In a circuit breaker's spring mechanism, one fixed pin must stop the latch link as it resets and knock the closing toggle's knee back through centre as the breaker opens; it can be held only in a 6 mm hole in one 3 mm side plate. Measured from that plate's inner face, a closing latch passes at 3.5 to 7.5 mm and leaves a radius of 6.3 about the pin's axis, an 18 mm knee roller runs at 27.1 to 33.1 with its axis 13.7 from the pin's when the breaker is closed, a toggle plate runs at 33.3 to 37.3 and leaves a radius of 4 about the pin's axis, and the latch link lies at 37.5 to 45.5 with a stop hollow of radius 3.5. Allow 0.73 kN sideways from the roller (estimated: 1.83 kN of toggle thrust × 6.2 mm × (1/27 + 1/36)), for 10,000 operations in greased, indoor conditions and 3,000 breakers a year.

The pin stands out 45.5 mm from a single plate, so bending decides its shape. It is turned from 42CrMo4 bar bought at 30 HRC, which needs no hardening afterwards.

A 14 mm flange sits on the plate, and an M6 end takes a nut outside. The roller's 0.73 kN at 30 mm gives 22 N·m, which needs 22/0.007 = 3.1 kN of clamping at the flange's edge. The flange is 3 mm thick and so stays 0.5 short of the closing latch.

The body is 11 mm thick, 0.8 clear of that latch. At the flange it sees 0.73 kN × 27 mm / 131 mm³ = 151 MPa.

Level with the roller the pin steps down to 8 mm. That leaves 0.7 to the closed roller; at 11 mm the pin would hold the knee off its closed place. The last 12.5 mm are 7 mm in diameter, to clear the toggle plate by 0.5 and to fit the latch link's hollow.

CAD program (OpenSCAD, mm):

```openscad
// Kicker pin.

$fn = 96;

END_PLAY = 0.2;

CRANK_T = 4;
LINK_T = 8;
FORK_IN = LINK_T / 2 + END_PLAY;
FORK_OUT = FORK_IN + CRANK_T;
KICKER_D = 7;
KICKER_COLLAR = [8, 9.5];


// Revolves [diameter, length] steps about z from start, with a lead-in at both ends.
module turned(start, steps, lead = 0.3) {
    points = [
        for (i = 0, z = start; i < len(steps); z = z + steps[i][1], i = i + 1)
            each [[steps[i][0] / 2, z], [steps[i][0] / 2, z + steps[i][1]]]
    ];
    n = len(points);
    first = points[0][0];
    last = points[n - 1][0];
    end = points[n - 1][1];

    rotate_extrude()
        polygon([
            [0, start],
            [first - lead, start],
            [first, start + lead],
            for (i = [1 : n - 2]) points[i],
            [last, end - lead],
            [last - lead, end],
            [0, end]
        ]);
}


turned(-10, [[6, 10], [14, 3], [11, 20.5], KICKER_COLLAR, [KICKER_D, FORK_OUT + 0.3 + LINK_T / 2]]);
```
